The small rollers of a robot's omnidirectional wheels each turn on a fixed axle that stands on one side only, on a flat milled seat with an M6 thread in its middle. From that seat, the running bore of the roller's nylon core reaches from 0.2 to 20.3 mm. It is 12.16 mm across at the seat and widens to 12.56 mm; beyond that it opens into a recess 16 mm across. The axle must let the roller spin and keep it from coming off. The load acts 13.6 mm above the seat: about 0.7 kN when the robot takes a step at 0.5 m/s, and 2.1 kN if it strikes one at full speed. Water and grit get in. With 24 in each robot, 2,880 are needed a year.

A solid pin would need its own thread, so I make the axle a sleeve that one M6 screw clamps to the seat. Stainless 303 turns easily, does not rust and gives nylon a smooth track.

The shank is 11.96 mm across, 0.2 mm under the core's bore at the seat. A 15 × 1.5 mm flange sits inside the 16 mm recess and keeps the roller on. Seat and flange are 20.5 mm apart, which leaves the 20.1 mm long bore 0.4 mm of end play. The bore is 6.4 mm and the whole sleeve 22 mm long.

A clamp force of 9 kN presses the 80 mm² foot with 112 MPa. With a section modulus of 154 mm³ the joint starts to open at 17 N m, or 1.3 kN on the roller. That covers the 0.5 m/s step. In a full-speed strike the screw takes part of the bending, which has to be tested.

The part in FreeCAD (millimetres):

```python
"""Roller axle. z = 0 is the middle of the roller; the seat lies 13.6 mm below it."""

import FreeCAD as App
import Part
from FreeCAD import Vector

SMALL_L = 25
SMALL_SEAT = SMALL_L / 2 + 1.1
SLEEVE_R, SLEEVE_BORE_R, SLEEVE_L, SLEEVE_FLANGE = 6, 3.2, 22, (7.5, 1.5)  # the small roller's axle; its screw draws it onto a milled seat with 9 kN
SLEEVE_TOP_Z = SLEEVE_L - SMALL_SEAT

barrel = Part.makeCylinder(SLEEVE_R - 0.02, SLEEVE_L - SLEEVE_FLANGE[1], Vector(0, 0, -SMALL_SEAT))
flange = Part.makeCylinder(SLEEVE_FLANGE[0], SLEEVE_FLANGE[1], Vector(0, 0, SLEEVE_TOP_Z - SLEEVE_FLANGE[1]))
bore = Part.makeCylinder(SLEEVE_BORE_R, SLEEVE_L + 2, Vector(0, 0, -SMALL_SEAT - 1))

axle = barrel.fuse(flange).cut(bore).removeSplitter()

result = axle
Part.show(result)
```
